Each rotor of a drone stands on a two-part housing at the end of its arm; this is the upper half. Datum: rotor axis x = 0, arm axis z = 0, x outward. The arm is a 40 mm tube ending at x = -49, with a hole for a 4 mm dowel at x = -75. The motor sits at z = 16 with a 54 mm flange, a 31.94 mm spigot and four M4 screws on a 45 mm circle; its bell, 88.6 mm across, turns above z = 20. A 21 by 8.5 mm plug with 3 mm corners, its long side across the arm, must pass down at x = 34. The lower half brings M4 screws from below at x = -90 and -60, y = ±26.2, and at radius 47, ±50° from x. Its joint face is set back 0.5 mm as far out as x = 22, so that the clamp screws bear on the tube. The motor pulls up with up to 225 N. The rotor must stand upright on the arm. 3,600 a year, outdoors.

A thin-walled housing with bosses and a tube seat suits a die casting at this volume. It is A380 with 2.6 mm walls, 2.5° of draft on the drum, and powder coating.

The motor's face, its 32 mm pilot bore and every round hole are machined in one set-up, so the rotor axis is true to the dowel hole. That hole is 3.98 mm, a press fit for the dowel that sets the tube's angle.

The roof under the motor is 3.5 mm thick. The half-round seat grips 50 mm of tube, from x = -99 to -49. At its middle the 225 N pull makes 225 × 0.074 = 17 N m, which four clamp screws share. Their M4 threads are 8.5 mm long, twice the screw's diameter, because cast aluminium is softer than the screw.

A 23 by 10 mm oval passes the motor's plug and then takes a split grommet.

The part in CadQuery (millimetres):

```python
"""Pod top."""

import math
import cadquery as cq

M4_CLEAR = 4.5
TUBE_D, TUBE_BORE = 40, 37
POD_RADIUS, POD_WALL, POD_DRAFT = 45, 2.6, 2.5
POD_TOP = 16
POD_CEILING = 12.5
BARREL_START, TUBE_END, BARREL_RADIUS = -99, -49, 23
CLAMP_SCREWS = [(x, y) for x in (-90, -60) for y in (-26.2, 26.2)]
CLAMP_BOSS = 8.5
POD_PIN, POD_PIN_X = (4, 8), -75               # a dowel in each half stands in a hole of the tube
PIN_PRESS = 0.02
RIM_SCREW_RADIUS, RIM_SCREW_ANGLE, RIM_BOSS = 47, 50, 10
POD_BOSS_D, CABLE_WAY, GATE_LAND = 9, 14, (14, 2.5)
PHASE_HOLE, PHASE_SLOT = (33.8, 0), (23, 10)   # the motor's plug passes it
PILOT_D = 32
POST_FLANGE_D = 54
MOTOR_PCD = 45


def lean(height, angle):
    return height * math.tan(math.radians(angle))


def polar(radius, angle):
    """The point at radius along an azimuth."""
    return (radius * math.cos(math.radians(angle)), radius * math.sin(math.radians(angle)))


def block(x0, x1, width, height, by):
    """A block on z = 0, centred on y = 0, with every side moved inward by by at its top."""
    return (
        cq.Workplane("XY", origin=((x0 + x1) / 2, 0, 0))
        .rect(x1 - x0, width)
        .workplane(offset=height)
        .rect(x1 - x0 - 2 * by, width - 2 * by)
        .loft(ruled=True)
    )


def turned(profile):
    """A solid of revolution: (radius, z) points about Z."""
    return cq.Workplane("XZ").polyline(profile).close().revolve(360, (0, 0, 0), (0, 1, 0))


def boss(d, root, tip, angle):
    """A round boss along Z, d across at its tip and wider at its root."""
    return turned([(0, root), (d / 2 + lean(abs(tip - root), angle), root), (d / 2, tip), (0, tip)])


def rods(points, d, z0, z1):
    return cq.Workplane("XY", origin=(0, 0, z0)).pushPoints(points).circle(d / 2).extrude(z1 - z0)


RIM_SCREWS = [polar(RIM_SCREW_RADIUS, a) for a in (-RIM_SCREW_ANGLE, RIM_SCREW_ANGLE)]
MOTOR_SCREWS = [polar(MOTOR_PCD / 2, a) for a in (45, 135, 225, 315)]
POD_PIN_TOP = TUBE_BORE / 2 + POD_PIN[1]


def cup(radius, depth, corner):
    """A drafted, round-cornered drum from z = 0 to depth."""
    drum = turned([(0, 0), (radius, 0), (radius - lean(depth, POD_DRAFT), depth), (0, depth)])
    return drum.faces(">Z").edges().fillet(corner)


tube_seat = (
    cq.Workplane("XY")
    .polyline([(BARREL_START - 3, 0), (BARREL_START - 3, 8), (BARREL_START - 1, TUBE_D / 2),
               (TUBE_END, TUBE_D / 2), (TUBE_END + 0.6, 8), (TUBE_END + 0.6, 0)])
    .close()
    .revolve(360, (0, 0, 0), (1, 0, 0))
)

# the upper half of the tube clamp's barrel
barrel = (
    cq.Workplane("XY")
    .polyline([(BARREL_START, 0), (BARREL_START, TUBE_D / 2), (BARREL_START + 1, BARREL_RADIUS),
               (TUBE_END + 1.5, BARREL_RADIUS), (TUBE_END + 3, BARREL_RADIUS - 3), (TUBE_END + 3.5, 0)])
    .close()
    .revolve(180, (0, 0, 0), (1, 0, 0))
)

# the cable's way from the tube into the drum, wider at the parting plane
way_x, way_y = -30 - (TUBE_END - 4), 2 * CABLE_WAY
cable_way = (
    cq.Workplane("XY", origin=((TUBE_END - 4 - 30) / 2, 0, 0))
    .placeSketch(
        cq.Sketch().rect(way_x + 1.8, way_y + 1.8).vertices().fillet(2.4),
        cq.Sketch().rect(way_x, way_y).vertices().fillet(1.5).moved(cq.Location(cq.Vector(0, 0, POD_CEILING))),
    )
    .loft(ruled=True)
)

# the oval of the phase leads' way
phase_slot = (
    cq.Workplane("XY", origin=(*PHASE_HOLE, POD_CEILING))
    .slot2D(PHASE_SLOT[0] + 0.6, PHASE_SLOT[1] + 0.6, 90)
    .workplane(offset=POD_TOP - POD_CEILING)
    .slot2D(PHASE_SLOT[0], PHASE_SLOT[1], 90)
    .loft(ruled=True)
)

# drum, tube clamp and screw bosses
depth = POD_TOP - 0.5
xs = [x for x, _ in CLAMP_SCREWS]
top = (
    cup(POD_RADIUS, depth, 3)
    .union(barrel)
    .union(block(TUBE_END, -30, 2 * (CABLE_WAY + 3.6), depth - 0.5, lean(depth, POD_DRAFT)))
    .union(block(min(xs), max(xs), 2 * (CLAMP_SCREWS[1][1] + 3), 3.5, 0.3))
    .union(block(POD_RADIUS - 3, POD_RADIUS, GATE_LAND[0], GATE_LAND[1], 0.1))
)
for x, y in CLAMP_SCREWS:
    top = top.union(boss(POD_BOSS_D - 0.6, 0, CLAMP_BOSS, POD_DRAFT).translate((x, y, 0)))
for x, y in RIM_SCREWS:
    top = top.union(boss(POD_BOSS_D - 0.6, 0, RIM_BOSS, POD_DRAFT * 0.6).translate((x, y, 0)))
top = (
    top.union(boss(POD_BOSS_D, TUBE_D / 2, POD_PIN_TOP, 8).translate((POD_PIN_X, 0, 0)))
    .cut(cup(POD_RADIUS - POD_WALL, POD_CEILING, 1.5))
    .cut(tube_seat)
    .cut(cable_way)
)

# the post's flange, the motor's pilot and the phase leads' way
top = (
    top.union(boss(POST_FLANGE_D + 1, POD_TOP - 1, POD_TOP, 10))
    .cut(rods([(0, 0)], PILOT_D, POD_CEILING, POD_TOP))
    .cut(phase_slot)
)

# pin and screw holes
result = (
    top.cut(rods([(POD_PIN_X, 0)], POD_PIN[0] - PIN_PRESS, 0, POD_PIN_TOP))
    .cut(rods(MOTOR_SCREWS, M4_CLEAR, POD_CEILING, POD_TOP))
    .cut(rods(CLAMP_SCREWS, 4, 0, CLAMP_BOSS))
    .cut(rods(RIM_SCREWS, 4, 0, RIM_BOSS))
)
```
